- Lower half of a toy quadcopter's body. It carries everything, stands on the floor and lets light through.
- Datum: craft centre, z = 0 at the outer seam; nose toward −y. Floor at z −33.
- Upper shell: outline 127 x 127 mm. Its 47 mm duct bores and twelve screw bosses land at z −4.5, at (±59.6, ±47.3), (±17, ±58.3), (±41, 0), (0, −41), (0, 38). Screws 1.4 x 5, from below.
- Four motors, 7 x 20 mm, upright at (±34.5, ±34.5), tops at z −7.6. Two 0.6 mm leads each run from the underside to the middle.
- Motor caps, 9.6 mm across, sit on the legs at z −14, from above; an arm covers the leads. Their loops snap under three lugs round each leg, at z −16.7, and two on its wide strut, 15.5 mm from the motor's axis.
- Light strips, 3 x 1.1 mm, round 270° of each duct.
- Flight board: underside z −4.2, screws at (0, ±29.8), (±26.5, 0). Under it hang the battery connector, 11 x 4.4 mm at (−6.2, 14.8), and the 5.4 mm power button at (20, 0), flush with the belly at z −13. Its 0.6 mm antenna runs toward −x at y −3.7, z −1.2.
- Battery, from below: 27.4 x 44 mm, top z −6.8. Its 5 mm barbs catch at x 1, y ±25.2, z −17.2.
- Load: 50 N sideways at (63.5, 34.5, −6).
- 100,000 a year.

One piece has to join motors, battery, board and lights, so I mould it in white PP with walls of about 0.7 to 0.9 mm. That is light, tough and lets the strips shine through.

Each motor sits in a leg that runs down to the floor, which saves separate landing gear. The seat tapers from 7.45 to 7.1 mm for draft. Four ribs inside it, 6.94 to 6.7 mm across, crush on the 7 mm can and hold it. Three struts tie the leg to its duct. The wide one, 3.1 x 4.2 mm, has a channel for both leads.

Ten ribs round each duct squeeze the light strip by about 0.2 mm. The rib at the point of impact also joins the outer wall to the duct wall, below the strip. Whether that carries 50 N has to be tested.

The latch windows open from above and leave ledges for the battery's barbs, so the mould needs no slide there.

CAD program (CadQuery, mm):

```python
"""Lower frame."""

import math
import cadquery as cq

SEAM = 33  # the seam above the feet
WALL = 0.7
PLAN = 127
ROTOR = 34.5  # each rotor axis from the centre, both ways
GUARD = [(0, 54), (14, PLAN / 2), (45, PLAN / 2), (PLAN / 2, 49), (PLAN / 2, 12.7), (49, 0)]  # a quarter of the outline
CORNER_R = 1.2
MOULD_LINE = -6  # widest line of the outer wall
CHINE = -11  # foot of the outer wall
BELLY = -13
BEVEL = 2.7  # the belly lies this far inside the outline
BORE = 47
DUCT_SEAM = -4.5
BORE_BOTTOM = -8.5
BORE_DRAFT = 0.06
OUTER_RIM = [(15, 60), (44, 60), (60, 47.3), (60, 14.2), (47.5, 2.6)]  # where a funnel meets the belly
LOWER_RIM = [*OUTER_RIM, (26.5, 4.2), (9.2, 21.7), (8.2, 45.5)]  # inboard corners
QUARTERS = [(1, -1), (-1, -1), (-1, 1), (1, 1)]  # rotors 1 to 4
WIDE_STRUT_SKEW = 20  # off the cross axis, toward the centre
POD_D, POD_TOP = 9.4, -14
LEG = [(4.4, -SEAM), (4.53, -27), (4.62, -22.2)]  # radius and height: the taper grows toward the foot
POD_FLOOR = -SEAM + WALL
SEAT_FOOT, SEAT_MOUTH = 7.1, 7.45  # drafted bore for the 7 mm can
SEAT_RIBS = (42, 132, 228, 318)  # crush ribs that grip the can below their lead-in
SEAT_RIB = [(-27.8, 6.7, 0.9), (-16.4, 6.94, 0.64), (-14.8, 7.6, 0.58)]  # height, diameter across them, width
LEDGE_D, PUSH_HOLE_D = 5.3, 2.5
SLOT_W, SLOT_TOP = 2.2, -21
SLOT_ANGLES = (85, 180, 275)
STRUT_SLOPE = 20
STRUT_ROOT = -14.2  # top of a strut at the pod's wall
STRUT_WAIST = 1  # its widest line lies this far under its top
NARROW_STRUT = [(3.8, 3, 4.8), (5.8, 1.5, 4.7), (21, 1.5, 3.3), (22.1, 1.8, 3.2), (22.9, 2.6, 3.1), (23.5, 4.2, 3), (26, 4.2, 3)]  # radius, width, depth
WIDE_W, WIDE_DEPTH = 3.1, 4.2
CHANNEL_W, CHANNEL_DEPTH, GROOVE_R = 1.4, 3.3, 4.3  # way of the motor leads
LUG_OUT, LUG_DROP = 0.4, 2.7  # barb, and its catch face under the cap's edge
POD_LUG_W, ARM_LUG_W = 3.4, 2.4
CAP_D = 9.6
CAP_H = 7.4
CAP_WALL = 1
LOOP_PLAY = 0.05
CATCH_PLAY = 0.2  # under every barb, and over the can
ARM_LOOP_AT = 15.5
MOTOR_D = 7
MOTOR_L = 20
MOTOR_FACE = POD_TOP + CAP_H - CAP_WALL
SCREW_L = 5
PILOT_D, CLEAR_D, WELL_D = 1.1, 1.6, 3.1
BOSS_D, POST_D = 3.1, 4.6
CORNER_SCREW, END_SCREW, SIDE_SCREW = (59.6, 47.3), (17, 58.3), (41, 0)
NOSE_SCREW, TAIL_SCREW = (0, -41), (0, 38)  # unlike, so that the shell fits one way round only
CORNER_SCREWS, END_SCREWS = ([(sx * x, sy * y) for sx, sy in QUARTERS] for x, y in (CORNER_SCREW, END_SCREW))
SIDE_SCREWS = [(side * SIDE_SCREW[0], SIDE_SCREW[1]) for side in (1, -1)]
SHELL_SCREWS = [*CORNER_SCREWS, *END_SCREWS, *SIDE_SCREWS, TAIL_SCREW, NOSE_SCREW]
FIN_T, KEY_L, KEY_TOP = 0.75, 2, -1.5  # the tail boss of a reversed shell lands on the key
STRIP_R, STRIP_T, STRIP_H = BORE / 2 + WALL + 0.05, 1.1, 3
STRIP_SEAT = DUCT_SEAM - 0.3 - STRIP_H  # it lies wholly under the duct's seam
STRIP_RIBS = [(-86, 26.8), (-60, 26.8), (-30, 26.8), (0, 29.5), (27, 26.8), (60, 26.8), (90, 29.5), (126, 28.8), (150, 26.8), (176, 26.8)]  # angle, outer radius
STRIP_STOP = 181.5
RIB_TOP, RIB_GRIP = -4.7, 0.25
BOARD_T, BOARD_Z = 0.8, -4.2
BOARD_SCREWS = [(0, 29.8), (0, -29.8), (26.5, 0), (-26.5, 0)]
HEADER_AT = (-6.2, 14.8)
POLES = 4
HEADER_PITCH = 2.5
HEADER_W = 4.4
HEADER_L = POLES * HEADER_PITCH + 1
SWITCH_AT = (20, 0)
BUTTON_D = 5.4
BUTTON_PLAY = 0.4
ANTENNA_AT = (-20.5, -3.7)
ANTENNA_D = 0.6
ANTENNA_RISE = 2.2
FORK_W = 2.8
FORK_SLOT = 0.52
PACK_W, PACK_L, PACK_R = 27.4, 44, 3.5
PACK_TOP = -6.8
PACK_PLAY = 0.2
LEAD_IN = 0.6
SKIRT, NICHE_FOOT = -14.5, -18.8  # lower edges of the bay and of its latch niches
LATCH_X = 1  # off centre, so that the module goes in one way round only
LATCH_W = 11
LATCH_GAP = 1
LATCH_T = 1.4
LATCH_FACE = PACK_L / 2 + LATCH_GAP + LATCH_T
BARB_W = 5
BARB_Z = -17.2


def turned(angle, x=0, y=0):
    """A place whose x axis points at this angle."""
    return cq.Location((x, y, 0), (0, 0, 1), angle)


def placed(part, places):
    """Copies of a part at several places."""
    return cq.Workplane().newObject([part.val().moved(place) for place in places])


def cones(points, top, height, foot_r, top_r):
    """Upright drafted pins that hang from a common top."""
    return cq.Workplane().newObject([cq.Solid.makeCone(foot_r, top_r, height, cq.Vector(x, y, top - height)) for x, y in points])


def drafted_box(length, width, height, taper):
    """A box from z = 0 that narrows by the taper on all four sides, with sharp corners."""
    shrink = 2 * abs(height) * math.tan(math.radians(taper))
    return cq.Workplane().rect(length, width).workplane(offset=height).rect(length - shrink, width - shrink).loft(ruled=True)


def rounded(length, width, radius, at):
    return cq.Sketch().rect(length, width).vertices().fillet(radius).moved(cq.Location(at))


def all_round(quarter):
    """A quarter outline, given from the y axis to the x axis, mirrored into a whole one that runs anticlockwise."""
    half = quarter + [(x, -y) for x, y in quarter[::-1] if y]
    return (half + [(-x, y) for x, y in half[::-1] if x])[::-1]


def inset(corners, by):
    """The corners of an anticlockwise polygon whose sides have moved in."""
    moved = []
    for k, corner in enumerate(corners):
        a, b = ((cq.Vector(*q) - cq.Vector(*p)).normalized() for p, q in ((corners[k - 1], corner), (corner, corners[(k + 1) % len(corners)])))
        step = cq.Vector(-a.y - b.y, a.x + b.x) * (by / (1 + a.dot(b)))
        moved.append((corner[0] + step.x, corner[1] + step.y))
    return moved


def guard_block(levels):
    """The outline of the four guards, lofted through (height, inset) levels."""
    wires = []
    for z, by in levels:
        points = [cq.Vector(x, y, z) for x, y in inset(all_round(GUARD), by)]
        level = cq.Face.makeFromWires(cq.Wire.makePolygon(points, close=True))
        corners = [v for v in level.Vertices() if min(abs(v.X), abs(v.Y)) > 1]
        wires.append(level.fillet2D(CORNER_R, corners).outerWire())
    return cq.Workplane(obj=cq.Solid.makeLoft(wires, True))


def duct(quarter, wall):
    """The lower half of a duct: the bore from the duct's seam, then the funnel out to its octagonal rim. With a wall, its hidden side."""
    corners = [cq.Vector(quarter[0] * x, quarter[1] * y, 0) for x, y in inset(LOWER_RIM[::-1], -0.7 * wall)]
    centre = cq.Vector(quarter[0] * ROTOR, quarter[1] * ROTOR, 0)
    spokes = [(corner - centre).normalized() for corner in corners]

    def circle(radius, z):
        def on(spoke):
            return centre + spoke.normalized() * radius + cq.Vector(0, 0, z)

        return cq.Wire.assembleEdges([cq.Edge.makeThreePointArc(on(a), on(a + b), on(b)) for a, b in zip(spokes, spokes[1:] + spokes[:1])])

    flare = BORE_DRAFT if wall else -BORE_DRAFT
    sections = [circle(BORE / 2 + wall - min(flare, 0), DUCT_SEAM), circle(BORE / 2 + wall + max(flare, 0), BORE_BOTTOM + 0.55 * wall)]
    sections += [cq.Wire.makePolygon([corner + cq.Vector(0, 0, z) for corner in corners], close=True) for z in (BELLY + 0.7 * wall, BELLY - 0.3)]
    return cq.Solid.makeLoft(sections, True).clean()


def lower_ducts(wall):
    return cq.Workplane().newObject([duct(q, wall) for q in QUARTERS])


def round_ducts(angle):
    """Places on the four rotor axes whose x points at this angle, from the outboard side toward the nose or tail."""
    return [turned(90 - 90 * sx + sx * sy * angle, sx * ROTOR, sy * ROTOR) for sx, sy in QUARTERS]


def pod_place(quarter):
    sx, sy = quarter
    skew = math.radians(WIDE_STRUT_SKEW)
    return turned(math.degrees(math.atan2(-sy * math.sin(skew), -sx * math.cos(skew))), sx * ROTOR, sy * ROTOR)


PODS = [pod_place(quarter) for quarter in QUARTERS]


def strut_top(radius):
    return STRUT_ROOT + (radius - POD_D / 2) * math.tan(math.radians(STRUT_SLOPE))


def along_strut(rows):
    """A loft along a strut. Each row is a radius and the right half of its section, with heights from the strut's top."""
    wires = []
    for radius, half in rows:
        points = [(y, strut_top(radius) + z) for y, z in half]
        points += [(-y, z) for y, z in points[::-1]]
        wires.append(cq.Wire.makePolygon([cq.Vector(radius, y, z) for y, z in points], close=True))
    return cq.Workplane(obj=cq.Solid.makeLoft(wires, True))


def strut(rows, lean):
    return along_strut([(r, [(w / 2 - 1.3 * lean, -deep), (w / 2, -STRUT_WAIST), (w / 2 - lean, 0)]) for r, w, deep in rows])


def slots(top, bottom, reach):
    """The three upright slots of a leg: round at the top, widening toward the bottom, and clear of the motor's seat."""
    side, flare = SLOT_W / 2, (top - bottom) / 70
    shoulder = top - side * 0.8
    ledge = MOTOR_FACE - MOTOR_L
    core = (
        cq.Workplane("XZ")
        .polyline([(0, ledge - 7), (MOTOR_D / 2 - 0.15, ledge - 7), (MOTOR_D / 2, ledge), (MOTOR_D / 2, MOTOR_FACE), (0, MOTOR_FACE)])
        .close()
        .revolve()
    )
    slot = (
        cq.Workplane("YZ", origin=(reach, 0, 0))
        .moveTo(-side, shoulder)
        .threePointArc((0, top), (side, shoulder))
        .lineTo(side + flare, bottom)
        .lineTo(-side - flare, bottom)
        .close()
        .extrude(POD_D / 2 + 0.12 - reach)
        .cut(core)
    )
    return placed(slot, [turned(angle) for angle in SLOT_ANGLES])


def pod():
    """A leg with its three struts and the lugs that the cap's loops catch."""
    radius, waist = POD_D / 2, STRUT_ROOT - STRUT_WAIST
    lug = CAP_D / 2 + LOOP_PLAY + LUG_OUT
    lugs = (
        cq.Workplane("XZ")
        .polyline([(4, POD_TOP - LUG_DROP), (lug, POD_TOP - LUG_DROP), (lug, POD_TOP - 0.95), (radius - 0.1, POD_TOP - 0.05), (4, POD_TOP - 0.05)])
        .close()
        .revolve()
        .intersect(
            cq.Workplane(origin=(0, 0, POD_TOP))
            .polarArray(radius, 60, 360, 3)
            .rect(3, POD_LUG_W)
            .extrude(-LUG_DROP - 1)
        )
    )
    leg = (
        cq.Workplane("XZ")
        .polyline([(0, -SEAM), *LEG, (radius, waist), (radius - 0.02, POD_TOP), (0, POD_TOP)])
        .close()
        .revolve()
        .edges("<Z")
        .fillet(0.6)
        .union(lugs)
    )
    # swelling over the leads' groove
    drop = SEAM + waist - 2.01
    draft = drop * math.tan(math.radians(0.6))
    swelling = cq.Workplane().placeSketch(
        rounded(2.6, WIDE_W - 0.2, 0.6, (GROOVE_R - 0.3, 0, waist - 2)),
        rounded(2.6 - 2 * draft, WIDE_W - 0.2 - 2 * draft, 0.6 - draft, (GROOVE_R - 0.3, 0, waist - 2 - drop)),
    ).loft(ruled=True)
    leg = leg.union(swelling).union(strut([(3.8, WIDE_W, WIDE_DEPTH), (27, WIDE_W, WIDE_DEPTH)], 0.04))
    barb = WIDE_W / 2 + LOOP_PLAY + LUG_OUT
    leg = leg.union(along_strut([(ARM_LOOP_AT + s * ARM_LUG_W / 2, [(barb, -LUG_DROP), (barb, -0.85), (WIDE_W / 2 - 0.1, -0.05)]) for s in (-1, 1)]))
    leg = leg.union(placed(strut(NARROW_STRUT, 0.15), [turned(angle) for angle in (120, 240)]))
    return leg.cut(slots(SLOT_TOP, -SEAM - 1, 3))


def pod_hollow():
    """The motor's seat on its ledge, and the way of its leads up the leg and along the wide strut"""
    ledge = MOTOR_FACE - MOTOR_L
    rib = (
        cq.Workplane()
        .placeSketch(*[cq.Sketch().rect(0.6, width).moved(cq.Location((across / 2 + 0.3, 0, z))) for z, across, width in SEAT_RIB])
        .loft(ruled=True)
    )
    groove = drafted_box(2, CHANNEL_W - 0.1, STRUT_ROOT - 2 - POD_FLOOR, -0.55).translate((GROOVE_R - 1.1, 0, POD_FLOOR))
    return (
        cq.Workplane("XZ")
        .polyline([(0, -SEAM), (PUSH_HOLE_D / 2, -SEAM), (PUSH_HOLE_D / 2, POD_FLOOR), (LEDGE_D / 2 - 0.05, POD_FLOOR), (LEDGE_D / 2, ledge), (SEAT_FOOT / 2, ledge),
                   (SEAT_MOUTH / 2, POD_TOP - 0.5), (SEAT_MOUTH / 2 + 0.2, POD_TOP), (SEAT_MOUTH / 2 + 0.2, POD_TOP + 1), (0, POD_TOP + 1)])
        .close()
        .revolve()
        .cut(placed(rib, [turned(angle) for angle in SEAT_RIBS]))
        .union(groove)
        .union(along_strut([(r, [(CHANNEL_W / 2 + 0.04, -CHANNEL_DEPTH), (CHANNEL_W / 2 + 0.12, 4)]) for r in (3, 27)]))
    )


def bay_block(levels):
    """The battery module's plan, lofted through (height, growth) levels."""
    plans = [rounded(PACK_W + 2 * grow, PACK_L + 2 * grow, PACK_R + grow, (0, 0, z)) for z, grow in levels]
    return cq.Workplane().placeSketch(*plans).loft(ruled=True)


def niche_block(levels):
    """The plan of both latch niches, lofted through (height, growth sideways, growth endways) levels."""
    plans = [rounded(LATCH_W + 2 * wide, 2 * (LATCH_FACE + long), 0.3, (LATCH_X, 0, z)) for z, wide, long in levels]
    return cq.Workplane().placeSketch(*plans).loft(ruled=True)


def bay_pocket():
    """The room for the module, with a lead-in at the niches' mouths and another at the skirt."""
    mouth, throat = NICHE_FOOT - 0.1, NICHE_FOOT + LEAD_IN + 0.1
    bay = bay_block([(mouth, PACK_PLAY + 0.4 + LEAD_IN), (throat, PACK_PLAY + 0.4), (SKIRT - 0.3, PACK_PLAY + 0.35), (SKIRT + 0.4, PACK_PLAY + 0.1), (PACK_TOP, PACK_PLAY)])
    return bay.union(niche_block([(mouth, 0.45 + LEAD_IN, PACK_PLAY + LEAD_IN + 0.2), (throat, 0.45, PACK_PLAY), (PACK_TOP, 0.3, PACK_PLAY - 0.12)]))


def latch_windows():
    """Open from above, so that each leaves a ledge for a barb."""
    window = drafted_box(BARB_W + 0.6, 1.4, PACK_TOP + 2 - BARB_Z, -0.6)
    return placed(window, [cq.Location((LATCH_X, end * (LATCH_FACE + 0.6), BARB_Z - CATCH_PLAY)) for end in (1, -1)])


CORNER_POSTS = [turned(math.degrees(math.atan2(sy, 2 * sx)), sx * CORNER_SCREW[0], sy * CORNER_SCREW[1]) for sx, sy in QUARTERS]


def screw_wells():
    """The corner wells run out to the outer wall and core their webs"""
    core = drafted_box(5, WELL_D - 0.6, BELLY - MOULD_LINE, -1).translate((2.5, 0, MOULD_LINE - WALL))
    return (
        guard_block([(BELLY - 1, WALL + 0.35), (MOULD_LINE, WALL + 0.5)])
        .intersect(placed(core, CORNER_POSTS))
        .union(cones(SHELL_SCREWS, DUCT_SEAM - WALL, DUCT_SEAM - BELLY, WELL_D / 2 + 0.08, WELL_D / 2))
    )


def lower_room(wall):
    return guard_block([(1, wall + 0.14), (CHINE + 0.5 * wall, wall + 0.3), (BELLY + wall, BEVEL + 0.36 * wall)])


def fin(outline):
    """An upright rib with its draft, from an outline in the XZ plane."""
    low, high = min(z for x, z in outline), max(z for x, z in outline)
    root = FIN_T / 2 + (high - low) / 100
    section = (
        cq.Workplane("YZ")
        .polyline([(-root, low), (root, low), (FIN_T / 2, high), (-FIN_T / 2, high)])
        .close()
        .extrude(PLAN, both=True)
    )
    return cq.Workplane("XZ").polyline(outline).close().extrude(1, both=True).intersect(section)


def strip_rib(reach):
    """A seat for the light strip and a fin that presses it to the duct wall"""
    face = STRIP_R + STRIP_T - RIB_GRIP
    return fin([(BORE / 2, BELLY), (reach + 0.2, BELLY), (reach, RIB_TOP - 0.8), (reach - 0.5, RIB_TOP), (face + 0.5, RIB_TOP), (face, RIB_TOP - 0.7), (face, STRIP_SEAT), (BORE / 2, STRIP_SEAT)])


def strip_stop():
    """The strip is laid in from this end"""
    reach = STRIP_R + STRIP_T
    return fin([(BORE / 2, BELLY), (reach + 0.1, BELLY), (reach, RIB_TOP), (BORE / 2, RIB_TOP)])


def shell_key():
    """Stands beside the nose post, where the tail boss would come down"""
    middle = -TAIL_SCREW[1]
    near, far = middle - KEY_L / 2 + 0.2, middle + KEY_L / 2 + 0.2
    key = fin([(near - 0.1, BELLY), (far + 0.15, BELLY), (far, KEY_TOP), (near, KEY_TOP), (near - 0.05, DUCT_SEAM - 0.2)])
    return placed(key, [turned(90)])


def antenna_fork():
    """Stands beside the left post and grips the antenna at three quarters of its length"""
    y, z = ANTENNA_AT[1], BOARD_Z + BOARD_T + ANTENNA_RISE
    half = [(FORK_SLOT / 2, z - ANTENNA_D / 2), (FORK_SLOT / 2, z + 0.3), (FORK_SLOT / 2 + 0.4, z + 0.8), (FORK_W / 2, z + 0.8), (FORK_W / 2 + 0.3, BELLY)]
    fork = fin([(y + across, up) for across, up in half] + [(y - across, up) for across, up in half[::-1]])
    return placed(fork, [turned(90, -SIDE_SCREW[0])])


def make_lower_frame():
    roof, grow = PACK_TOP + WALL, PACK_PLAY + WALL
    niche = 0.3 + WALL, 1.4 + WALL
    # webs that tie the corner posts to the wall
    web = drafted_box(5, POST_D - 0.2, MOULD_LINE - BELLY, 1).translate((2.5, 0, BELLY))
    room = (
        lower_room(WALL)
        .cut(lower_ducts(WALL))
        .cut(bay_block([(BELLY, grow + 0.08), (roof, grow)]))
        .cut(niche_block([(BELLY, niche[0] + 0.1, niche[1] + 0.1), (roof, *niche)]))
        .cut(cones(SHELL_SCREWS, DUCT_SEAM, DUCT_SEAM - BELLY, POST_D / 2 + 0.1, POST_D / 2))
        .cut(placed(web, CORNER_POSTS))
        .cut(cones(BOARD_SCREWS, BOARD_Z, BOARD_Z - BELLY, BOSS_D / 2 + 0.18, BOSS_D / 2))
    )
    for angle, reach in STRIP_RIBS:
        room = room.cut(placed(strip_rib(reach), round_ducts(angle)))
    room = room.cut(placed(strip_stop(), round_ducts(STRIP_STOP))).cut(shell_key()).cut(antenna_fork())

    frame = (
        guard_block([(0, 0.15), (MOULD_LINE, 0), (CHINE, 0.35), (BELLY, BEVEL)])
        .cut(lower_ducts(0))
        .union(placed(pod(), PODS))
        .union(bay_block([(SKIRT, grow + 0.04), (BORE_BOTTOM, grow + 0.12)]))  # skirt round the battery
        .union(niche_block([(NICHE_FOOT, niche[0] + LEAD_IN, niche[1]), (BELLY, niche[0] + LEAD_IN + 0.07, niche[1] + 0.1)]))
        .cut(room)
        .cut(placed(pod_hollow(), PODS))
        .cut(bay_pocket())
        .cut(latch_windows())
        .cut(screw_wells())
    )
    return (
        frame
        .cut(cq.Workplane(origin=(0, 0, DUCT_SEAM)).pushPoints(SHELL_SCREWS).circle(CLEAR_D / 2).extrude(-2 * WALL))
        .cut(cq.Workplane(origin=(0, 0, BOARD_Z)).pushPoints(BOARD_SCREWS).circle(PILOT_D / 2).extrude(-SCREW_L))
        .cut(cq.Workplane(origin=(*HEADER_AT, roof)).rect(HEADER_L + 0.6, HEADER_W + 0.6).extrude(-2 * WALL))
        .cut(cq.Workplane(origin=(*SWITCH_AT, BELLY)).circle(BUTTON_D / 2 + BUTTON_PLAY).extrude(WALL))
    )


result = make_lower_frame()
```
